Each drive wheel of an indoor mobile robot is sprung and slides up and down on two of these posts.

- The post stands between two plates whose facing surfaces are 122 mm apart. Both have a 6.6 mm hole on its axis. Heights count from the lower plate.
- A bronze bush, 12 mm bore, 16 mm outside and 50 mm long, slides on it. The bush's lower end rests at 12 mm and moves 12 mm either way.
- The post must stop the bush at the top of that travel.
- A coil spring with a 19 mm bore surrounds the post, from the level of the bush's top to the upper plate.
- Peak drive force reaches each post through the bush: 250 N sideways, acting 147 mm below the bush's middle.
- Cleanroom: no rust, little wear.
- 400 a year.

The post has to guide, stop and tie two plates together, so I turn all three functions from one stainless 303 bar.

The running length is 11.9 mm in diameter, 0.1 mm under the bush's bore. It ends at 74 mm, which is the bush's top at rest, 62 mm, plus 12 mm of travel. There the bar steps up to 16 mm. The shoulder covers the bush's end face and stops it without a separate ring. The thicker part still passes inside the spring with 1.5 mm all round.

Each end has an M6 thread 12 mm deep, for a screw through the plate. The length between end faces is 122 mm, so the post also spaces the plates.

With the ends taken as hinged, the bending moment is greatest with the bush at its lowest: 250 N × 72 mm = 18 N m at its upper end. On 165 mm³ that is about 110 MPa, roughly half the yield of soft 303 bar.

The part in CadQuery (millimetres):

```python
"""Guide post."""

import cadquery as cq

LEAD = 0.5  # lead-in chamfer
PITCH = {2.5: 0.45, 3: 0.5, 4: 0.7, 5: 0.8, 6: 1, 8: 1.25, 10: 1.5, 12: 1}
CHASSIS_Z = 100
CHASSIS_THICK = 10
CHASSIS_TOP = CHASSIS_Z + CHASSIS_THICK
GUIDE_LENGTH = 50
TRAVEL = 12
GUIDE_R = 6
GUIDE_HEAD = 8
PLATE = 15
DECK_TOP = 247
DECK_Z = DECK_TOP - PLATE


def tapped(thread, depth):
    """Cutter for a blind tapped hole that runs down -z from the origin."""
    drill = thread - PITCH[thread]
    drilled = depth + 2.5 * PITCH[thread]
    return (
        cq.Workplane("XZ")
        .polyline([
            (0, 0),
            (thread / 2, 0),
            (thread / 2, -depth),
            (drill / 2, -depth),
            (drill / 2, -drilled),
            (0, -drilled - 0.3 * drill),
        ])
        .close()
        .revolve(360, (0, 0), (0, 1))
    )


def make_guide_post():
    length, stop, r = DECK_Z - CHASSIS_TOP, GUIDE_LENGTH + 2 * TRAVEL, GUIDE_R - 0.05
    post = (
        cq.Workplane("XY")
        .circle(r)
        .extrude(stop)
        .faces("<Z")
        .edges()
        .chamfer(LEAD)
    )
    head = (
        cq.Workplane("XY", origin=(0, 0, stop))
        .circle(GUIDE_HEAD)
        .extrude(length - stop)
        .faces(">Z")
        .edges()
        .chamfer(LEAD)
    )
    hole = tapped(6, 12)
    return (
        post.union(head)
        .cut(hole.rotate((0, 0, 0), (1, 0, 0), 180))  # a hole that comes from below
        .cut(hole.translate((0, 0, length)))
    )


result = make_guide_post()
```
